An arm in a haptic device may swing only from -45° to 90°, and this part ends that travel at both ends. It sits on the arm's shaft, on a hexagon 6.96 mm across flats and 5 mm long. Angles are taken from the line toward the arm's elbow, and one flat of the hexagon faces 60°. A fixed rubber sleeve, 9 mm across and 5.4 mm long, stands parallel to the shaft with its centre 12.5 mm away, at -90° when the arm is at 0°, and spans the hexagon's whole length. The stop torque reaches 3 N m when a user shoves the grip. A wave washer round the shaft, 10.6 mm across, pushes the part toward the shaft's end with 20 N. The part must not creep along the shaft. Make 300 a year.

Two fingers on one hub stop both ends on the same sleeve. The sleeve covers 21.1° each side of its centre as seen from the shaft, so the finger faces lie at -24° and 159°.

The sleeve touches a finger 11.7 mm from the axis, and the fingers, with their tips rounded, reach 13.1 mm. All 5 mm of their width bears on the rubber. At 3 N m the force is 257 N. Each finger widens to 4.9 mm at the hub, where the stress is 257 x 4.2 / 19.9 = 54 MPa, so 6061-T6 is ample.

The hub is 15 mm across and clears the sleeve by 0.5 mm. That leaves 4 mm of thread for an M2.5 set screw on the hexagon's flat, which only holds the collar against the washer's 20 N; the broached 7 mm hexagon takes the torque. The outline is milled.

The model, in build123d:

```python
"""Stop collar."""

import math
from build123d import *

ARM_TRAVEL = (-45, 90)  # degrees
SHAFT_HEX = 7
COLLAR_D = 15
COLLAR_WIDTH = 5
COLLAR_SCREW_ANGLE = 60
FINGER_REACH = 13.4  # before the tip is rounded
FINGER_HEEL = (11.8, 3)
BUMPER_R = 12.5
BUMPER_D = 9
BASE = (Align.CENTER, Align.CENTER, Align.MIN)


def polar(radius, angle):
    return radius * math.cos(math.radians(angle)), radius * math.sin(math.radians(angle))


def near(shapes, *points):
    """For each point, the edge or vertex nearest to it."""
    return [shapes.sort_by_distance(p)[0] for p in points]


def hexagon(flats):
    """The collar's bore, with a flat under the set screw."""
    with BuildSketch() as outline:
        RegularPolygon(flats / 2, 6, major_radius=False, rotation=COLLAR_SCREW_ANGLE - 30)
    return outline.sketch


def collar_outline():
    """A hub with two tapered fingers, which meet the bumper at the ends of the arm's travel."""
    past = math.degrees(math.asin(BUMPER_D / 2 / BUMPER_R))
    root = math.degrees(math.atan2(*FINGER_HEEL[::-1]) + math.acos(COLLAR_D / 2 / math.hypot(*FINGER_HEEL)))
    faces = [-90 - ARM_TRAVEL[0] + past, -90 - ARM_TRAVEL[1] - past]
    with BuildSketch() as outline:
        Circle(COLLAR_D / 2)
        for face, side in zip(faces, (1, -1)):
            with Locations(Rot(0, 0, face)):
                Polygon(*[(0, 0), (FINGER_REACH, 0), (FINGER_HEEL[0], side * FINGER_HEEL[1]), polar(COLLAR_D / 2, side * root)][::side], align=None)
        fillet(near(outline.vertices(), *(polar(COLLAR_D / 2, face) for face in faces)), 2.2)
        fillet(near(outline.vertices(), *(polar(FINGER_REACH, face) for face in faces)), 0.4)
    return outline.sketch


with BuildPart() as collar:
    extrude(collar_outline(), COLLAR_WIDTH)
    extrude(hexagon(SHAFT_HEX), COLLAR_WIDTH, mode=Mode.SUBTRACT)
    with Locations(Rot(0, 0, COLLAR_SCREW_ANGLE) * Pos(0, 0, COLLAR_WIDTH / 2) * Rot(0, 90, 0)):
        Cylinder(2.5 / 2, COLLAR_D, align=BASE, mode=Mode.SUBTRACT)

result = collar.part
```
